Two small gas struts hold up a mower's lid. Each end of each strut needs a fixed point to pivot on, so one machine takes four and we need 1,200 a year.

The strut's eye turns on a 6 mm shoulder screw with an M5 thread, 9.5 mm long. The screw's axis must be 24 mm from the sheet that carries the part: a 3 mm shelf below, and the 1.5 mm lid above. The shelf is flat for only 18 mm in front of the axis; there its front lip bends up, with a 4 mm inside radius. The strut pushes with 50 N, in the plane of the eye, and swings as the lid opens to 40°. The eye's centre is 5 mm to one side of the face that the screw's shoulder seats on. There is vibration, and some damp under the lid.

With only 50 N to carry, strength hardly matters. Thread length and the join to thin sheet decide the shape.

I use 5 mm S235, cut by laser and tapped M5. That gives the screw one diameter of thread, and the remaining 4.5 mm stands out behind. A separate nut isn't needed: medium thread locker keeps the screw from shaking loose. Black paint, kept out of the thread, protects the steel from the damp.

The plate is 40 mm wide just above the foot, whose two corners are bevelled 3 x 3 mm. That leaves 34 mm to weld, which spreads the push along the 1.5 mm lid instead of denting one spot. From there the plate tapers to 20 mm at the top, with 8 mm corner radii and 10 mm of height above the hole's centre. The hole is 24 mm above the foot.

The push is 5 mm off the plate's face, 7.5 mm from its middle: 50 × 7.5 = 375 N mm, which is negligible on this section. The outline is symmetrical, so the same piece can serve all four places. The bevels let it sit flat on the shelf: a square corner would reach 20 mm forward, 2 mm into the lip's bend, and ride up by 0.5 mm. With them the foot ends 17 mm from the axis, 1 mm short of the bend.

The model, in build123d:

```python
"""Strut lug.

The origin is the hole's centre, on one face of the plate; the foot, which is welded to the sheet, lies at y = -24.
"""

import math
from build123d import *

STRUT_LUG = 24
LUG_T = 5
FOOT_BEVEL = 3  # keeps the foot's corner out of the bend of the shelf's lip


def rounded_face(corners, radii):
    """A flat polygon whose corners have these radii."""
    runs = []
    for before, p, after, r in zip(corners[-1:] + corners[:-1], corners, corners[1:] + corners[:1], radii):
        u, v = (before - p).normalized(), (after - p).normalized()
        half = math.radians(u.get_angle(v)) / 2
        runs.append((p + u * (r / math.tan(half)), p + (u + v).normalized() * (r / math.sin(half) - r), p + v * (r / math.tan(half))) if r else (p,))
    edges = []
    for run, following in zip(runs, runs[1:] + runs[:1]):
        if len(run) == 3:
            edges.append(Edge.make_three_point_arc(*run))
        if (following[0] - run[-1]).length > 1e-5:
            edges.append(Edge.make_line(run[-1], following[0]))
    return Face(Wire(edges))


def outline(*corners):
    """A sketch outline from corners (x, y) or (x, y, radius)."""
    return rounded_face([Vector(c[0], c[1]) for c in corners], [c[2] if len(c) > 2 else 0 for c in corners])


with BuildPart() as lug:
    with BuildSketch():
        add(outline((-20, FOOT_BEVEL - STRUT_LUG), (FOOT_BEVEL - 20, -STRUT_LUG), (20 - FOOT_BEVEL, -STRUT_LUG), (20, FOOT_BEVEL - STRUT_LUG),
                    (10, 10, 8), (-10, 10, 8)))
        Circle(5 / 2, mode=Mode.SUBTRACT)
    extrude(amount=LUG_T)

result = lug.part
```
